The overhead boom of a wearable tool support slides in an upright socket tube. At the socket's mouth a clamp must hold the boom's height and swivel, yet free it quickly for another worker.

Measured from the socket's top end:
- The socket is 28 mm outside and 24 mm inside, and runs down from there.
- The boom is 22 mm in diameter, ground, and comes out upward on the same axis.
- The clamp holds on to the socket and keeps the boom centred in its mouth.
- Loosening the boom must not loosen the clamp on the socket.
- Loads: 85 N down the boom, 25 N m of swivel when the tool is pulled sideways, and about 0.5 kN across the mouth.
- One hex key, used from the side; screws are drawn to 5 N m.
- Rain and concrete dust. 150 a year.

Two diameters must be gripped independently, so I mill two slit rings on one common back, in 6061-T6, anodised. The lower ring is bored 28.2 mm for the socket and the upper 22.1 mm for the boom. The step between them lands on the socket's end and sets the height. A 2 mm cut parts the rings over their slit half, so each closes by itself.

Each ring is 14 mm tall with its own M5 screw, threaded 10 mm deep, two diameters, because the thread is in aluminium. Each screw's head sits in a spot-face 10 mm wide, cut 0.1 mm below the flat side of its ring: a head reaches 4.25 mm from its axis, but toward the boom the flat ends after 2.6 mm, and without the spot-face the head's edge would ride 0.2 mm up the fillet. At 5 N m a screw pulls about 5 kN. It acts 34 mm from the ring's back and the boom 15 mm, so each half presses with about 11 kN. With a friction of 0.15 that holds 2 x 11,000 x 0.15 x 0.011 = 36 N m, less what it takes to bend the ring, against 25. To be tested with a dusty tube.

CAD program (CadQuery, mm):

```python
"""Socket clamp. The origin is on the boom's axis, 1 mm below the socket's top end; Z points up, X to the wearer's left, and Y to the rear, where the slit is."""

import cadquery as cq

CLEAR = {4: 4.5, 5: 5.5, 6: 6.6, 8: 8.4}
MAST_OFF = 18
COLLAR_H, COLLAR_CUT, COLLAR_BACK = 30, 2, 19
SOCKET_D = 28
PINCH_Y = 19
PINCH_W = 24
PINCH_Z = 8
PINCH_SLIT = 4
SPOT_FACE, SPOT_SINK = 10, 0.1  # seats each screw's head clear of the outline's fillet
BOOM_D = 22
SOCKET_SEAT, BOOM_SEAT = SOCKET_D + 0.2, BOOM_D + 0.1  # the boom's tube is bought ground to h9

# The left half of the outline: corners (x, y, radius)
side = [(MAST_OFF, -COLLAR_BACK, 16), (MAST_OFF, 8, 9), (PINCH_W / 2, 13.5, 6.5), (PINCH_W / 2, PINCH_Y + 6, 2)]
corners = [(x, y) for x, y, r in side] + [(-x, y) for x, y, r in reversed(side)]

clamp = cq.Workplane("XY").polyline(corners).close().extrude(COLLAR_H / 2, both=True)
for _, y, r in side:
    clamp = clamp.edges("|Z").filter(lambda e: abs(e.Center().y - y) < 0.01).fillet(r)

# Boom's bore, slit and socket's seat
boom = cq.Workplane("XY").circle(BOOM_SEAT / 2).extrude(COLLAR_H / 2, both=True)
slit = cq.Workplane("XY").box(PINCH_SLIT, 40, COLLAR_H, centered=(True, False, True))
socket = cq.Workplane("XY", origin=(0, 0, COLLAR_CUT / 2)).circle(SOCKET_SEAT / 2).extrude(-COLLAR_H)
collar_cut = cq.Workplane("XY").box(40, 40, COLLAR_CUT, centered=(True, False, True))
clamp = clamp.cut(boom).cut(slit).cut(socket).cut(collar_cut)

# Pinch screws: spot faces, clearance holes and tapped holes
screws = [(0, -PINCH_Z), (0, PINCH_Z)]
spot_faces = (
    cq.Workplane("YZ", origin=(PINCH_W / 2 + 1, PINCH_Y, 0))
    .pushPoints(screws)
    .circle(SPOT_FACE / 2)
    .extrude(-(1 + SPOT_SINK))
)
clearance = (
    cq.Workplane("YZ", origin=(PINCH_W / 2, PINCH_Y, 0))
    .pushPoints(screws)
    .circle(CLEAR[5] / 2)
    .extrude(-PINCH_W / 2)
)
tapped = (
    cq.Workplane("YZ", origin=(-PINCH_W / 2, PINCH_Y, 0))
    .pushPoints(screws)
    .circle(5 / 2)
    .extrude(PINCH_W / 2 - 1)
)

result = clamp.cut(spot_faces).cut(clearance).cut(tapped)
```
